A drone's spray tank is weighed by two load cells. This part stands on the left cell, carries the tank and keeps it from shifting. 20,000 a year.

Datum: the middle between the cell's two screws, on its top; x outward, y aft, z up and square to the beam, which dips 9° toward the nose. So each flat of the shoulder rises 5.7° from the level where they meet.

- Two M4 screws at y = ±7.5 mm. The cell's front end is at y = −14.5 mm. Its raised seat, 14 mm wide, ends at y = 13.5 mm; aft of that the cell's top lies 1 mm lower, and nothing may touch it.
- The frame beam's top is at z = −14 mm; touching it would spoil the weighing.
- The tank's shoulder has two flats that meet at y = −26.4, z = 9.9 mm. Forward of that line the flat rises at 14.7°, aft of it the other falls at 3.3°.
- A keel under the shoulder reaches down to z = −8.4 mm, from about y = −52 to −20 mm at its foot; its outer face is at x = 14.5 mm, and above a step it stands back to x = 4.5 mm.
- An M5 screw along x at y = −35.1, z = 5.6 mm locks the keel down: its tip lies 0.3 mm over that step.
- Load: 230 N in a hard landing.

The tank's weight must reach the beam only through the load cell. So the pocket for the keel hangs just ahead of the cell, 1 mm clear of its end, and its underside stops 2 mm above the beam.

The top face copies the shoulder's two flats, so the tank settles into the shallow V by its own weight. The pocket clears the keel by 0.7 mm fore and aft and by 1 mm at its outer cheek. That lets the tank drop in by hand, yet stops it from sliding.

Glass-filled nylon is stiff enough for 230 N spread over the shoulder, and moulding gives the slanted faces for nothing extra. The block over the cell is hollowed to a 3 mm floor, where the two M4 screws sit below the tank. A boss on the outer side takes a brass M5 insert for the lock screw; a side pin in the mould forms its hole.

CAD program (CadQuery, mm):

```python
"""Tank saddle left. Sits on a load cell: the tank's shoulder lies in its V, and its pocket and cheek hold the keel"""

from math import radians, sqrt, tan
import cadquery as cq

DRAFT = 1
LEAST_DRAFT = 0.55
COVE = 1.2
FRAME_HEIGHT, FRAME_DIP = 512, 9
FRAME = cq.Location((0, 0, FRAME_HEIGHT), (FRAME_DIP, 0, 0))
BEAM_X = 157.5
BEAM_H = 50
TANK_R = 12
TANK_SEAM = -48
SHOULDER_Z = 566
SHOULDER_RISE = 0.1
CELL_Y = 11
CELL_H = 14
CELL_LIVE = (-18, -33)
KEEL_LOCK = (184, -56, 548.3)


def slope(length, angle=DRAFT):
    return length * tan(radians(angle))


def post(d, length, base, direction=(0, 0, -1), draft=DRAFT):
    """A boss or core pin, d across at its base, that narrows along direction."""
    return cq.Solid.makeCone(
        d / 2, d / 2 - slope(length, draft), length, cq.Vector(*base), cq.Vector(*direction)
    )


def oblong(length, width, x=0, y=0):
    """The low and the high corner, as (x0, y0, x1, y1)."""
    return x - length / 2, y - width / 2, x + length / 2, y + width / 2


def pad(outline, z0, z1, radius, drafts=(DRAFT,) * 4):
    """An oblong with round corners, drawn from z0 to z1 with draft, given for the sides at -y, +x, +y and -x."""
    x0, y0, x1, y1 = outline
    sections = []
    for z in (z0, z1):
        front, right, back, left = [slope(abs(z - z0), d) for d in drafts]
        sections.append(
            cq.Sketch()
            .rect(x1 - x0 - left - right, y1 - y0 - front - back)
            .vertices()
            .fillet(radius)
            .moved(cq.Location(((x0 + x1 + left - right) / 2, (y0 + y1 + front - back) / 2, z)))
        )
    return cq.Workplane("XY").placeSketch(*sections).loft(ruled=True)


SADDLE = cq.Location((0, CELL_Y + sum(CELL_LIVE) / 2, BEAM_H / 2 + CELL_H))  # in the frame, less the beam's x
SADDLE_SCREWS = [(0, y - sum(CELL_LIVE) / 2) for y in CELL_LIVE]


def shoulder_z(y):
    return SHOULDER_Z + SHOULDER_RISE * abs(y - TANK_SEAM)


SADDLE_LOCK = (
    (FRAME * cq.Location((BEAM_X, 0, 0)) * SADDLE).inverse * cq.Location(KEEL_LOCK)
).toTuple()[0]
face, lock, lock_z = SADDLE_LOCK

# The core for the lock screw's insert.
saddle_pin = post(
    6.1 + 2 * slope(40, LEAST_DRAFT), 52, (face + 40, lock, lock_z), (-1, 0, 0), LEAST_DRAFT
)

# It clears the keel by 0.7 fore and aft, and by 1 at the cheek.
saddle_pocket = (
    pad((-14, -52, 14.4, -21.8), -9.5, 30, 2, (-2, -7, -18, -2))
    .edges("<Z")
    .fillet(COVE)
)

# What hangs under the saddle's face, round the pocket. The mould shuts on its leaning side.
saddle_foot = pad(oblong(31, 40.5, 5, -35.75), 0, -12, 3, (4, 4, 18, 4))

drop = TANK_R * sqrt(1 + SHOULDER_RISE ** 2)
vee = [(y, shoulder_z(y) - drop) for y in (-110, TANK_SEAM, 40)] + [(40, 620), (-110, 620)]
tank = cq.Workplane("YZ").polyline(vee).close().extrude(40, both=True)

saddle = pad(oblong(31, 88, 5, -12), 0, 24, 3).union(saddle_foot)
for z in (24, -1.5):
    saddle = saddle.union(pad(oblong(10, 12, face - 5, lock), 0, z, 1, (LEAST_DRAFT,) * 4))
saddle = (
    saddle
    .cut(pad(oblong(24.5, 41.5, 5, 8), 24, 3, 1.5).edges("<Z").fillet(1))
    .cut(saddle_pocket)
    .cut(cq.Workplane(obj=tank.val().moved((FRAME * SADDLE).inverse)))
)
for x, y in SADDLE_SCREWS:
    saddle = saddle.cut(cq.Workplane(obj=post(4.6, 3, (x, y, 3))))

result = saddle.cut(cq.Workplane(obj=saddle_pin))
```
